Each arm of a four-rotor drone is a 40 mm glass-epoxy tube, held at its root by two of these parts, 46 mm apart along the tube. They stand between two flat plates 50 mm apart, with the tube's axis midway. M4 bolts run vertically through plates and part, 25.5 mm to each side of the axis. A 3 mm dowel stands 3 mm up out of the lower plate, right under the axis. At the outer position an M4 screw comes down through the upper plate on the axis and must reach the tube's wall to fix its angle. In a gust the arm lifts 150 N, 595 mm beyond the outer part. The tube must come out for repair. With eight to a drone, 480 are needed a year.

The lift makes 150 × 595 / 46 = 1.9 kN at the inner clamp and 2.1 kN at the outer. Over 10 × 40 mm of tube that is about 5 MPa, so a thickness of 10 mm is enough. I mill the clamp from 6061, which carries a screw thread and a true bore.

The block is 62 mm wide and fills the 50 mm between the plates. Its bore of 40.1 lets the tube slide in, and a 4 mm slit on one side lets the bolts close it. Closing by 0.1 mm on diameter takes only 0.3 mm of that slit.

The bolt holes keep 3.2 mm of metal to the bore and as much to the outside. Above and below the bore 4.95 mm remain. The upper wall is tapped M4 for the clocking screw, and the lower one has a 3.1 mm hole for the dowel. All eight are alike, so the inner ones simply leave their thread empty.

The part in build123d (millimetres):

```python
"""Root clamp."""

from build123d import *

FOOT = (Align.CENTER, Align.CENTER, Align.MIN)
HANG = (Align.CENTER, Align.CENTER, Align.MAX)
CLEAR = {3: 3.4, 4: 4.5, 5: 5.5}  # clearance holes by thread
LEAD = 0.5  # lead-in chamfers
PLATE_GAP = 50
CLAMP_T = 10
CLAMP_W = 62
CLAMP_BOLT = 25.5
CLAMP_SLIT = 4
DOWEL_HOLE = 3.1
FIT_BORE = 40.1

with BuildPart() as piece:
    with BuildSketch(Plane.YZ):
        RectangleRounded(CLAMP_W, PLATE_GAP, 2)
        Circle(FIT_BORE / 2, mode=Mode.SUBTRACT)
    extrude(amount=CLAMP_T / 2, both=True)
    chamfer(piece.edges().filter_by(GeomType.CIRCLE).sort_by(SortBy.RADIUS)[-2:], LEAD)
    Box(CLAMP_T, CLAMP_W, CLAMP_SLIT, align=(Align.CENTER, Align.MIN, Align.CENTER), mode=Mode.SUBTRACT)
    with GridLocations(0, 2 * CLAMP_BOLT, 1, 2):
        Hole(CLEAR[4] / 2)
    Cylinder(2, PLATE_GAP, align=FOOT, mode=Mode.SUBTRACT)  # M4, for the screw that clocks the tube
    Cylinder(DOWEL_HOLE / 2, PLATE_GAP, align=HANG, mode=Mode.SUBTRACT)

result = piece.part
```
